A pump's pressure limit is set by a screw that squeezes two nested coil springs. This part stands between screw and springs.

- It slides 5 mm in a plain bore of 16.5 mm.
- On one side press the springs: the outer one 16 mm across, of 3.2 mm wire, the inner one 9 mm across. Together they push with up to 900 N.
- On the other side is the end of an M6 screw, on the bore's axis.
- The spring side is full of oil at case pressure. None may reach the screw's thread, since the setting is changed with the pump running and the screw's cap off.
- 2,000 a year.

A plain disc with an O-ring round it spreads the screw's push and keeps the thread dry. I turn it from free-cutting bar, 11SMnPb30, because it moves only when someone sets the valve and needs no hardening.

It is 16.44 mm across, which leaves 0.06 mm in the bore. The groove is 2.1 mm wide with a floor of 14.2 mm, and squeezes a 1.5 mm cord to 1.15, or 23%. With a 1 mm lip on the spring side and 1.4 mm on the other, the disc comes to 4.5 mm thick.

The thin lip is safe: the outer spring's wire is centred on 12.8 mm, inside the groove's floor, so most of the 900 N goes straight into the solid core. The rim on the screw's side is chamfered.

CAD program (OpenSCAD, mm):

```openscad
// Pressure disc.

$fn = 96;

DISC_T = 4.5;
GLAND_DEPTH = 1.15;
GLAND_W = 2.1;
SPRING_OUTER = 16;

spring_bore = SPRING_OUTER + 0.5;
r = spring_bore / 2 - 0.03;

// Floor diameter and start of the groove for the O-ring that keeps the screw dry.
floor_d = spring_bore - 2 * GLAND_DEPTH;
start = 1;

module disc() {
    rotate_extrude()
        polygon([[0, 0], [r, 0], [r, DISC_T - 0.6], [r - 0.3, DISC_T], [0, DISC_T]]);
}

module gland() {
    translate([0, 0, start])
        linear_extrude(GLAND_W)
            difference() {
                circle(d = spring_bore);
                circle(d = floor_d);
            }
}

difference() {
    disc();
    gland();
}
```
